On top of a mobile greenhouse robot, users fix instruments wherever they like, and the robot's arm stands on the same surface.

Requirements, from the surface's centre:
- M6 threads on a 25 mm grid over at least 550 x 250 mm, with grid points 12.5 mm off both centre lines.
- Beneath lies a 1.5 mm steel roof on two 10 mm thick bars, tapped M6 at x -287.5, 12.5 and 287.5, y ±137.5. Nothing may stand proud there, as the arm's base plate covers one of these places.
- The arm's plate is held by M6 screws that reach 10 mm into this part, in two rows of five, 250 mm apart, with one more between them. Peak moment: 157 N m.
- Damp air, plant sap, bare hands.
- 40 a year.

What sets the thickness is thread. The arm's screws reach 10 mm in, so I make the threads 11.5 mm deep in a 13 mm plate. The tap drill goes right through, which lets chips out. When the peak moment acts sideways, a row of five screws takes 157 / 0.25 = 628 N, about 126 N each.

Ground 6061 tooling plate is flat as bought, so only holes and rim need machining. Anodising protects it from sap. The plate weighs about 6 kg.

At 600 x 300 mm it holds 24 x 12 grid places. Six of them take the fixing screws, whose heads sink 6.5 mm and lie below the surface. The other 282 are tapped and lightly countersunk, so that screws start easily. The upper rim has a 0.5 mm chamfer for the hands.

CAD program (CadQuery, mm):

```python
"""Deck."""

import cadquery as cq

CORE = {2.5: 2.05, 3: 2.5, 4: 3.3, 5: 4.2, 6: 5, 8: 6.8, 10: 8.5, 12: 10.2}
CLEAR = {2.5: 2.9, 3: 3.4, 4: 4.5, 5: 5.5, 6: 6.6, 8: 9, 10: 11}
COUNTERBORE = {3: 6.5, 4: 8, 5: 10, 6: 11}
EDGE_BREAK = 0.5
HOLE_BREAK = 0.3


def grid(xs, ys):
    return [(x, y) for x in xs for y in ys]


def both(value, about=0):
    return (about - value, about + value)


DECK_L = 600
DECK_W = 300
DECK_T = 13
GRID = 25
DECK_THREAD = 11.5
DECK_GRID = grid([GRID * (k - 11.5) for k in range(24)], [GRID * (k - 5.5) for k in range(12)])
DECK_SCREWS = grid((-11.5 * GRID, 0.5 * GRID, 11.5 * GRID), both(5.5 * GRID))

deck = (
    cq.Workplane("XY")
    .box(DECK_L, DECK_W, DECK_T, centered=(True, True, False))
    .edges("|Z")
    .fillet(4)
    .faces(">Z")
    .edges()
    .chamfer(EDGE_BREAK)
)
deck = (
    deck.faces(">Z")
    .workplane(origin=(0, 0, DECK_T))
    .pushPoints([spot for spot in DECK_GRID if spot not in DECK_SCREWS])
    .cboreHole(CORE[6], 6, DECK_THREAD)
)
deck = (
    deck.faces(">Z")
    .workplane(origin=(0, 0, DECK_T))
    .pushPoints(DECK_SCREWS)
    .cboreHole(CLEAR[6], COUNTERBORE[6], 6.5)
)
# the full circles are the hole mouths; the deck's corners are open arcs
deck = deck.faces(">Z").edges("%CIRCLE").filter(lambda e: e.IsClosed()).chamfer(HOLE_BREAK)

result = deck
```
